Requirements for a small pivot in the lift mechanism of a hand press, 400 a year:

- It joins a flat steel spring link to two lever plates that swing through 118° about it.
- The plates are 6 mm thick and stand 14 mm apart, give or take the rolling tolerance of the sheets between them. Each has a 6 mm hole.
- The link's end is a tongue 3 mm thick and 8 mm wide, centred between the plates. It ends 4 mm from the pin's axis and must be one piece with the pin.
- The pull is 300 to 490 N, always along the link.
- Nothing may stand out beyond the plates' outer faces, and the plates must never pinch the pin.
- The plates are fitted from each side, and no separate fastener is wanted.

The pin has to become one with the link, so it is S355, which welds well, turned from bar and zinc-plated after welding.

It is a shouldered pin. The 8 mm middle gives the tongue a surface to butt against and is 13 mm long. The ends turn in the plates' 6 mm holes with 0.05 mm of play. The shoulders keep the pin between the plates, so it needs no clip. They leave 0.5 mm on each side, so plates that stand a little closer still do not pinch. The whole pin is 25 mm long and ends 0.5 mm inside the plates' outer faces.

Each end carries 245 N. Acting 9.75 mm from the middle, it bends the 8 mm body to about 48 MPa. At the shoulder the thinner end sees 38 MPa. Chamfers of 0.5 mm lead the ends into their holes.

CAD program (CadQuery, mm):

```python
"""Link pin."""

import cadquery as cq

PIN_PLAY = 0.05
LINK_T = 6
LEVER_T = 8
SPACER_T = 3
END_PLAY = 0.5  # at each shoulder of the pins between the pivot plates, which lever and spacers hold apart by their rolled thickness
PLATE_X = LEVER_T / 2 + SPACER_T
LINK_PIN_D = 8
LINK_PIN_END = 6


def turned(profile):
    """A solid of revolution about z, from its profile (r, z)."""
    return cq.Workplane("XZ").polyline(profile).close().revolve(360, (0, 0, 0), (0, 1, 0))


def shouldered(end_d, end, body_d, body):
    """The profile of a pin with a thicker middle; lengths are from its centre."""
    r, big = (end_d - PIN_PLAY) / 2, (body_d - PIN_PLAY) / 2
    half = [(big, body), (r, body), (r, end - 0.5), (r - 0.5, end)]
    return [*[(x, -z) for x, z in reversed(half)], *half]


LINK_PIN_PROFILE = shouldered(LINK_PIN_END, PLATE_X + LINK_T - END_PLAY, LINK_PIN_D, PLATE_X - END_PLAY)
profile = LINK_PIN_PROFILE

pin = turned([(0, profile[0][1]), *profile, (0, profile[-1][1])])

result = pin
```
